We need the stud that stays on a ski boot and on to which a knee support clips. Measure from the centre of the support's ball socket, towards the boot.

1. The socket has a spherical seat of 8.2 mm. A sleeve closes it; the stud leaves through a slot 6.8 mm wide in the sleeve, whose side edges reach out to 3.9 mm. The joint tilts 14° each way and turns freely.
2. An M4 × 12 screw comes from inside the boot, through a 1.5 mm washer, the 4 mm shell and a second 1.5 mm washer. Both washers are 15 mm across.
3. The fitter holds the stud with a 10 mm spanner.
4. Stud and outer washer together stand out from the shell by 25 mm at most.
5. Load across the stud at the ball: 205 N in use, and rarely 600 N, when the wearer's weight comes on the knee's end stop.
6. Snow and wet. 3,000 a year.

Ball, neck and cone are round and the foot is a hexagon, so the stud is turned from 10 mm hexagon bar and the spanner flats come free. Stainless 303 cuts well and needs only passivating against the wet.

The ball is 8 mm, which leaves 0.2 mm in its seat. The neck is 4.6 mm, so that it can tilt 14° in the 6.8 mm slot, and runs into the ball with a 1 mm radius. From 5 mm on, a cone widens it towards the boot as the bending grows. The neck's worst point rarely sees 600 N × 5 mm / 9.6 mm³ = 313 MPa. Cold-drawn bar yields at roughly 400 MPa, well above that. A cone that started at 6.3 mm would leave no reserve: 600 N × 6.3 mm / 9.6 mm³ = 394 MPa. At 14° the slot's side edges reach 3.9 mm × cos 14° + 3.4 mm × sin 14° = 4.6 mm along the stud, so they meet only the neck.

The hexagon is 5 mm long and ends 17 mm from the ball's centre. With ball and washer the stud stands out 22.5 mm. Of the screw, 5 mm enters the stud, whose thread is 6.2 mm deep, so it clamps before it bottoms.

The part in FreeCAD (millimetres):

```python
"""Ball stud."""

import math
import FreeCAD as App
import Part
from FreeCAD import Vector

BALL_D = 8
STUD_NECK_D, STUD_CONE, STUD_HEX, STUD_L, STUD_AF = 4.6, 5, 12, 17, 10  # 10 mm spanner, M4 screw through the boot cuff; the cone starts just past the slot's side edges


def point(d, z):
    """A point of a turned outline, from its diameter and height."""
    return Vector(d / 2, 0, z)


def turned(edges):
    """The solid of a closed half section, turned about the z axis."""
    return Part.Face(Part.Wire(edges)).revolve(Vector(0, 0, 0), Vector(0, 0, 1), 360)


def drilled(d, depth):
    """Length of a hole with the point of a 140 degree drill."""
    return depth + d / 2 * math.tan(math.radians(20))


STUD_FILLET = 1
STUD_NECK_Z = math.sqrt((BALL_D / 2 + STUD_FILLET) ** 2 - (STUD_NECK_D / 2 + STUD_FILLET) ** 2)
STUD_BLEND = BALL_D / (BALL_D + 2 * STUD_FILLET)
STUD_THREAD_L, STUD_DRILL_L = 6.2, 7.5

# ball, neck fillet, neck and cone
fillet_centre = point(STUD_NECK_D + 2 * STUD_FILLET, STUD_NECK_Z)
half_angle = math.atan2(fillet_centre.z, fillet_centre.x) / 2
fillet_middle = fillet_centre - Vector(math.cos(half_angle), 0, math.sin(half_angle)) * STUD_FILLET
ball_bottom = point(0, -BALL_D / 2)
ball_end = fillet_centre * STUD_BLEND
neck_start = point(STUD_NECK_D, STUD_NECK_Z)
neck_end = point(STUD_NECK_D, STUD_CONE)
cone_end = point(STUD_AF - 0.4, STUD_HEX)
cone_centre = point(0, STUD_HEX)
stud = turned([
    Part.Arc(ball_bottom, point(BALL_D, 0), ball_end).toShape(),
    Part.Arc(ball_end, fillet_middle, neck_start).toShape(),
    Part.LineSegment(neck_start, neck_end).toShape(),
    Part.LineSegment(neck_end, cone_end).toShape(),
    Part.LineSegment(cone_end, cone_centre).toShape(),
    Part.LineSegment(cone_centre, ball_bottom).toShape(),
])

# hexagon
corner_r = STUD_AF / 2 / math.cos(math.radians(30))
corners = [Vector(corner_r * math.cos(math.radians(60 * i)), corner_r * math.sin(math.radians(60 * i)), STUD_HEX) for i in range(6)]
hexagon = Part.Face(Part.makePolygon([*corners, corners[0]])).extrude(Vector(0, 0, STUD_L - STUD_HEX))
stud = stud.fuse(hexagon).removeSplitter()

# threaded hole
hole = [point(0, STUD_L - drilled(3.3, STUD_DRILL_L)), point(3.3, STUD_L - STUD_DRILL_L), point(3.3, STUD_L - STUD_THREAD_L),
        point(4, STUD_L - STUD_THREAD_L), point(4, STUD_L), point(0, STUD_L)]
stud = stud.cut(turned(Part.makePolygon([*hole, hole[0]]).Edges)).removeSplitter()

result = stud
Part.show(result)
```
